A toy robot's left thigh is a hollow shell that clamps a hip piece above and a knee piece below. Design its front half. Heights are from the hip axis along the thigh; sideways positions are from the robot's middle.

- Rear half: meets this one on the plane through the hip and knee axes. A rebate in its rim, 0.8 mm deep, takes this half's lip from 16 to 38 mm down. Two 2.3 x 8 mm tapping screws come through it from behind, with their heads seated 2.8 mm behind the plane.
- Hip piece: a barrel 27 mm across on the hip axis. A tang 12 mm wide and 11 mm deep hangs from it at 32 mm, and ends in a head 15 x 14 mm from 18.6 to 20.4 mm down.
- Knee piece: a tang of the same section rises at 41 mm. Its head, 14 mm deep, lies from 33.6 to 35.4 mm down. The knee axis is 53.5 mm down; the knee piece has a 14.2 mm radius there, and the boot's discs, 13.3 mm in radius, turn beside it.
- Two 0.8 mm wires pass from one tang to the other.
- Load: 20 N sideways at the boot gives 2.4 N m at the upper tang and 2.1 N m at the lower.

Yearly need: 100,000.

Both neighbours end in T-shaped tangs, so two slotted cross walls hold them against a pull. Each wall is 1.8 mm thick, with a slot 12.1 mm wide. The upper runs from 16.7 to 18.5 mm down, just above the hip's head. The lower runs from 35.5 to 37.3 mm, just under the knee's. A pull on the leg bears on both heads. The slot's sides, only 1.8 mm high, cannot carry the 2.4 N m: the hip barrel bears on the shell's top at one side, and the far end of the hip's head on the upper wall. These are about 18 mm apart, so each takes some 130 N, which bends the wall beside its slot.

As drawn, the upper wall is too weak for that. Half the force, 65 N, falls on this half. When the boot is pushed inward, the head presses 6.6 mm from the side wall: on a section 14 mm wide and 1.8 mm thick that is 57 MPa, and ABS yields at about 40. The shell's front takes a share, but leaves no margin. Both halves need a 1.2 mm web over each end of the hip's head, from the wall up to the shell's top and forward or back to the skin, cut clear of the hip barrel. Wall and web together are then at least 4.9 mm deep.

The knee's 2.1 N m goes a similar way: a boot disc bears on the shell's lower edge at one side, and the far end of the knee's head on the lower wall, with some 120 N on each. The head presses there about 9 mm from the shell's front, so the lower wall needs such webs too, on its underside in line with the ends of the knee's head, and cut clear of the knee piece.

Injection-moulded ABS with 2 mm walls gives the curved outside and lets both walls be drawn off the joint plane.

Two screw posts, 4.6 mm across, stand midway between the tangs at 27 mm down, where they clamp both ends. They are 14 mm apart, which leaves 9.4 mm between them for the wires. A web ties each post to the nearest side wall.

The top is cut to a 13.6 mm radius, 0.1 mm clear of the hip barrel, and the bottom is hollowed round the knee piece and the boot's discs. A slanted rib decorates the front.

The part in CadQuery (millimetres):

```python
"""Left thigh front.

Drawn lying on the joint plane: X is sideways from the robot's middle, Y up along the thigh from the hip axis, Z forward.
"""

import math
import cadquery as cq

LEG_X = 41
THIGH = 53.5
WALL = 2
DRAFT = 2
RIB_DRAFT = 0.5
LIP, LIP_INSET = 0.7, 1.15  # stepped seam
PILOT_D = 1.8
POST_FLOOR = 1.4
POST_D, POST_OUT = 4.6, 1  # screw bosses; a post stands out past the parting, but only as far as the lip
PLAY = 0.1  # gap round the hip barrel, and the whole gap across a tang's width or depth
HIP_R = 13.5
HIP_TANG_X = 32
TANG = (12, 11)
THIGH_ROWS = [(-58, 30, 51, 14.3, 11, 0.7), (-52, 27.5, 53, 17.5, 13, 0.73), (-46, 25, 54, 19.5, 15, 0.76), (-40, 23.5, 53.5, 20, 16.5, 0.77), (-28, 21.5, 51, 19, 18, 0.78), (-15.5, 19.5, 47.5, 17.3, 18, 0.78),
              (-10, 21, 44, 13.5, 13.5, 0.72), (-7, 23, 41, 10, 10, 0.7)]
THIGH_TOP, THIGH_END, THIGH_RIB = -10, -53.5, [(35, -21.5), (38.3, -44)]
THIGH_SCREWS, HIP_BULKHEAD, KNEE_BULKHEAD = [(29.5, -27), (43.5, -27)], (-18.5, -16.7), (-37.3, -35.5)
KNEE_R, KNEE_HALF, CHEEK = 14.2, 9.5, [(13.3, 9.7), (10.5, 15.3), (9.3, 16.3)]
SIDEWAYS = cq.Plane(origin=(0, 0, 0), xDir=(0, 0, 1), normal=(-1, 0, 0))  # sketches in (Z, Y), drawn out toward -X


def tan(degrees):
    return math.tan(math.radians(degrees))


def drawn_in(points, inset):
    """The corners of a counterclockwise outline, drawn in by inset."""
    corners = [cq.Vector(x, y, 0) for x, y in points]
    out = []
    for before, at, after in zip(corners[-1:] + corners, corners, corners[1:] + corners[:1]):
        a, b = (at - before).normalized(), (after - at).normalized()
        reach = inset / (1 + a.dot(b))
        out.append((at.x - (a.y + b.y) * reach, at.y + (a.x + b.x) * reach))
    return out


def pad(x0, x1, y0, y1, z0, z1, draft=1, inset=0):
    """A block from z0 to z1 that narrows by its draft."""
    end = inset + abs(z1 - z0) * tan(draft)
    return (
        cq.Workplane("XY", origin=((x0 + x1) / 2, (y0 + y1) / 2, z0))
        .rect(x1 - x0 - 2 * inset, y1 - y0 - 2 * inset)
        .workplane(offset=z1 - z0)
        .rect(x1 - x0 - 2 * end, y1 - y0 - 2 * end)
        .loft(ruled=True)
    )


def slab(x0, x1, y0, y1, half, draft=1):
    """A block to both sides of the parting."""
    width, height, end = x1 - x0, y1 - y0, half * tan(draft)
    return (
        cq.Workplane("XY", origin=((x0 + x1) / 2, (y0 + y1) / 2, -half))
        .rect(width - 2 * end, height - 2 * end)
        .workplane(offset=half)
        .rect(width, height)
        .workplane(offset=half)
        .rect(width - 2 * end, height - 2 * end)
        .loft(ruled=True)
    )


def turned(profile, at):
    """A profile of (radius, z) revolved about an upright axis."""
    return cq.Workplane("XZ", origin=(*at, 0)).polyline(profile).close().revolve(360, (0, 0), (0, 1))


def barrel(profile, at=(0, 0)):
    """A profile of (radius, distance) revolved about an axis along X."""
    return cq.Workplane("XZ", origin=(*at, 0)).polyline([(x, -r) for r, x in profile]).close().revolve(360, (0, 0), (1, 0))


def peg(at, d, z0, z1, draft=RIB_DRAFT):
    """A round boss, d across at z0, that widens by its draft toward z1."""
    return turned([(0, z0), (d / 2, z0), (d / 2 + abs(z1 - z0) * tan(draft), z1), (0, z1)], at)


def rib(x0, x1, y0, y1, z0=0):
    """A rib that stands from the wall up to z0."""
    return pad(x0, x1, y0, y1, z0, 34, -RIB_DRAFT)


def even(rows, count):
    """Rows at even steps, on curves that pass through the given ones and never overshoot them."""
    steps = [math.hypot(b[0] - a[0], max(abs(v - u) for u, v in zip(a[1:5], b[1:5]))) for a, b in zip(rows, rows[1:])]
    rates = [[(v - u) / h for u, v in zip(a, b)] for a, b, h in zip(rows, rows[1:], steps)]
    slopes = [rates[0], *([2 * p * q / (p + q) if p * q > 0 else 0 for p, q in zip(a, b)] for a, b in zip(rates, rates[1:])), rates[-1]]
    out = []
    for i in range(count):
        s, k = i * sum(steps) / (count - 1), 0
        while k < len(steps) - 1 and s > steps[k]:
            s, k = s - steps[k], k + 1
        t, h = s / steps[k], steps[k]
        out.append([(1 + 2 * t) * (1 - t) ** 2 * a + t * (1 - t) ** 2 * h * p + t * t * (3 - 2 * t) * b + t * t * (t - 1) * h * q
                    for a, b, p, q in zip(rows[k], rows[k + 1], slopes[k], slopes[k + 1])])
    return out


def sections(rows, inset, count):
    """Rows of (y, x0, x1, front, back, fullness), each drawn in by inset square to the surface."""
    fine, low, high = even(rows, 800), rows[0][0], rows[-1][0]
    for y, *sizes, fullness in even(rows, count):
        if inset:
            y = low + inset + (y - low) * (1 - 2 * inset / (high - low))
            near = [(r, math.sqrt(max(inset**2 - (r[0] - y) ** 2, 0))) for r in fine if abs(r[0] - y) <= inset + 1e-6]
            sizes = [max(r[1] + w for r, w in near), *(min(r[k] - w for r, w in near) for k in (2, 3, 4))]
        yield y, *sizes, fullness


def arch(y, x0, x1, depth, k, base=0, draft=DRAFT, tilt=0):
    """Half a section, from x0 over its crown to x1 and straight back. A fullness of 0.55 is round, 1 nearly square."""
    half, rise = (x1 - x0) / 2, depth - base
    lean = min(tan(draft) * abs(rise), 0.15 * half)
    poles = [(x0, base), (x0 + lean * k, base + k * rise), (x0 + half - (half - lean * k) * k, depth),
             (x1 - half + (half - lean * k) * k, depth), (x1 - lean * k, base + k * rise), (x1, base)]
    p = [cq.Vector(x, y - z * tan(tilt), z) for x, z in poles]
    crown = cq.Edge.makeSpline(
        [p[0], (p[2] + p[3]) * 0.5, p[5]],
        tangents=[(p[1] - p[0]) * 3, (p[3] - p[2]) * 1.5, (p[5] - p[4]) * 3],
        parameters=[0, 1, 2],
        scale=False,
    )
    return cq.Wire.assembleEdges([crown, cq.Edge.makeLine(p[5], p[0])])


def half_loft(rows, inset, count):
    arches = [arch(y, x0, x1, front, k, floor(inset) - 0.2, tilt=2 * n / (count - 1) - 1)  # the tilt gives the flat ends their draft
              for n, (y, x0, x1, front, back, k) in enumerate(sections(rows, inset, count))]
    return cq.Workplane(obj=cq.Solid.makeLoft(arches))


def floor(inset):
    """Where a half body is cut off: rooms reach a little past the parting."""
    return -0.2 if inset else 0


def rim_extrusion(body, distance):
    """The lowest face of a body, drawn out along Z."""
    return body.faces("<Z").wires().toPending().extrude(distance, combine=False)


def pilot(at, z0, z1):
    return turned([(0, z0 - 1), (PILOT_D / 2 + 0.3, z0 - 1), (PILOT_D / 2 + 0.3, z0), (PILOT_D / 2, z0 + 0.3), (PILOT_D / 2 - (z1 - z0) * tan(RIB_DRAFT), z1), (0, z1)], at)


THIGH_FACE = [(-10, -70), (20.4, -70), (16.1, -14.8), (14.2, -13.4), (13.6, 0), (-10, 0)]  # the flat front, and the step under its collar
(FACE_Z0, FACE_Y0), (FACE_Z1, FACE_Y1) = THIGH_FACE[1:3]
FACE_SLOPE = (FACE_Z0 - FACE_Z1) / (FACE_Y1 - FACE_Y0)


def face_z(y):
    """The height of the flat front."""
    return FACE_Z1 + FACE_SLOPE * (FACE_Y1 - y)


def cored_depth(at):
    """How deep a post is cored: until POST_FLOOR of the wall is left, square to the skin."""
    return face_z(at[1]) - POST_FLOOR * math.hypot(1, FACE_SLOPE) - 0.8 * FACE_SLOPE


def thigh_body(inset=0):
    thigh = (
        half_loft(THIGH_ROWS, inset, 16)
        .intersect(pad(0, 70, THIGH_END, THIGH_TOP, floor(inset), 34, DRAFT, inset))
        .intersect(cq.Workplane(SIDEWAYS).polyline(drawn_in(THIGH_FACE, inset)).close().extrude(70, both=True))
    )
    if not inset:
        top, bottom = (cq.Vector(x, y, face_z(y)) for x, y in THIGH_RIB)
        face = cq.Plane(origin=(top + bottom) * 0.5, xDir=top - bottom, normal=(0, FACE_SLOPE, 1))
        length = (top - bottom).Length + 2
        thigh = thigh.union(
            cq.Workplane(face)
            .workplane(offset=-0.8)
            .slot2D(length + 0.8, 5.8)
            .workplane(offset=1.6)
            .slot2D(length - 1.2, 3.8)
            .loft(ruled=True)
        )
    return thigh


def thigh_openings():
    cheek = [(KNEE_R + 0.2, KNEE_HALF + 0.2), (CHEEK[0][0] + 0.3, KNEE_HALF + 0.3), (CHEEK[1][0] + 0.3, CHEEK[1][1] + 0.1), (CHEEK[2][0] + 0.3, CHEEK[2][1] + 0.2), (CHEEK[2][0], 24), (0, 25)]
    return (
        barrel([(0, 16), (HIP_R + PLAY, 17), (HIP_R + PLAY, 50), (0, 51)])
        .union(slab(17.5, 49.5, THIGH_TOP - WALL - 0.6, 0, 7.7))
        .union(barrel([*[(r, -x) for r, x in reversed(cheek)], *cheek], (LEG_X, -THIGH)))
    )


def thigh_half():
    """A half shell with its bosses and ribs. The half with the lip takes the screws."""
    fittings = rib(15, 60, *HIP_BULKHEAD).union(rib(15, 60, *KNEE_BULKHEAD))
    for at in THIGH_SCREWS:
        fittings = fittings.union(peg(at, POST_D, -POST_OUT, 34))
    # webs from the bosses to the wall beside them
    (left, left_y), (right, right_y) = THIGH_SCREWS
    fittings = fittings.union(rib(left - 9, left, left_y - 1, left_y + 1, POST_OUT + 0.5))
    fittings = fittings.union(rib(right, right + 9, right_y - 1, right_y + 1, POST_OUT + 0.5))

    inside = thigh_body(WALL)
    room = inside.union(rim_extrusion(inside, -2 * POST_OUT)).cut(fittings)

    step = (
        rim_extrusion(thigh_body(LIP_INSET), -LIP)
        .translate((0, 0, -floor(1)))
        .intersect(pad(0, 70, -38, -16, -2, 2, 0, 0.2))
    )

    half = thigh_body().union(step).cut(room).cut(thigh_openings())
    for x, bulkhead in ((HIP_TANG_X, HIP_BULKHEAD), (LEG_X, KNEE_BULKHEAD)):
        width, y = TANG[0] + PLAY, sum(bulkhead) / 2
        half = half.cut(slab(x - width / 2, x + width / 2, y - 2, y + 2, TANG[1] / 2 + PLAY / 2, RIB_DRAFT))
    for at in THIGH_SCREWS:
        half = half.cut(pilot(at, -POST_OUT, cored_depth(at)))
    return half


result = thigh_half()
```
